This is the long member of a quadcopter's front arm, 400 a year. Measure from its inner end, which butts on a root plug. The rotor's axis crosses at 485 mm, and the outer cap's shoulder sits at 499 mm. Plug and cap will be made to suit your bore.

On the outside, a motor clamp of 25 mm bore sits under the rotor and a threaded collar of 25.2 mm bore is centred at 90 mm. Each neighbour is located by 3 mm pins: the plug by two at 8 mm, left and right; the collar by one at 90 mm, on the left looking outward; the motor clamp by one at 485 mm, on top. Inside run three 3 mm leads and a 2 mm lead, and on the left arm a 1.8 mm aerial cable, which leaves downward at 282 mm with a 3.5 mm plug on its end.

The rotor lifts with 46 N, and its end may rise 8 mm at most. The shop can't cut carbon laminate.

Stiffness sets this part. The clamp fixes the outside at 25 mm, so only the wall is free. In 7075 aluminium a 0.8 mm wall has 4,460 mm⁴ and lets the rotor end rise 46 × 485³ / (3 × 71,700 × 4,460) = 5.5 mm. A 0.5 mm wall would rise 8.4 mm and fail. Stress at the root is 63 MPa, far below what the alloy bears.

It is stock tube, sawn to 499 mm, and its 23.4 mm bore leaves ample room for the leads. The pin holes are 3.1 mm, all drilled in one jig, because their angles decide whether the rotor stands upright. The side holes lie where vertical bending gives no stress, and the top one is under the rotor, where the moment has gone. Only the 6 mm cable hole, drilled in every tube so that left and right are one part, is on a stressed face. Bending there is 46 × 203 = 9.3 N m, or 26 MPa, and three times that at its edge is still harmless.

The model, in CadQuery:

```python
"""Front arm tube. z runs outward from its inner end, y is up, and x points left, looking outward."""

import math

import cadquery as cq

ROTOR_RADIUS = 555
FRONT_PIVOT = 40  # from the centre
TUBE_D, TUBE_WALL, TUBE_OVERHANG = 25, 0.8, 14
PLUG_HEAD = 30
ROOT_PIN_Z = 8
NUT_START = 143
SLEEVE_Z = 11.5
SLEEVE_L = 11
ANTENNA_RADIUS = 352
COAX_HOLE = 6
PIN_HOLE = 3.1


def polar(radius, angle):
    return cq.Vector(radius * math.cos(math.radians(angle)), radius * math.sin(math.radians(angle)), 0)


def radial(z, angle):
    """A place on the z axis, with its own z pointing outward at an angle from x."""
    return cq.Plane(origin=(0, 0, z), xDir=(0, 0, 1), normal=polar(1, angle))


def pin_holes(pivot):
    """For the pins of plug, sleeve and motor mount. All are drilled in one jig, so that the rotor stands upright."""
    root = pivot + PLUG_HEAD
    return [(PIN_HOLE, ROOT_PIN_Z, 0), (PIN_HOLE, ROOT_PIN_Z, 180), (PIN_HOLE, NUT_START + SLEEVE_Z + SLEEVE_L / 2 - root, 0), (PIN_HOLE, ROTOR_RADIUS - root, 90)]


FRONT_TUBE = ROTOR_RADIUS + TUBE_OVERHANG - FRONT_PIVOT - PLUG_HEAD
FRONT_TUBE_HOLES = [*pin_holes(FRONT_PIVOT), (COAX_HOLE, ANTENNA_RADIUS - FRONT_PIVOT - PLUG_HEAD, 270)]
diameter = TUBE_D
wall = TUBE_WALL
length = FRONT_TUBE
holes = FRONT_TUBE_HOLES

part = cq.Workplane("XY").circle(diameter / 2).circle(diameter / 2 - wall).extrude(length)
for hole, z, angle in holes:
    part = part.cut(cq.Workplane(radial(z, angle)).circle(hole / 2).extrude(diameter))

result = part
```
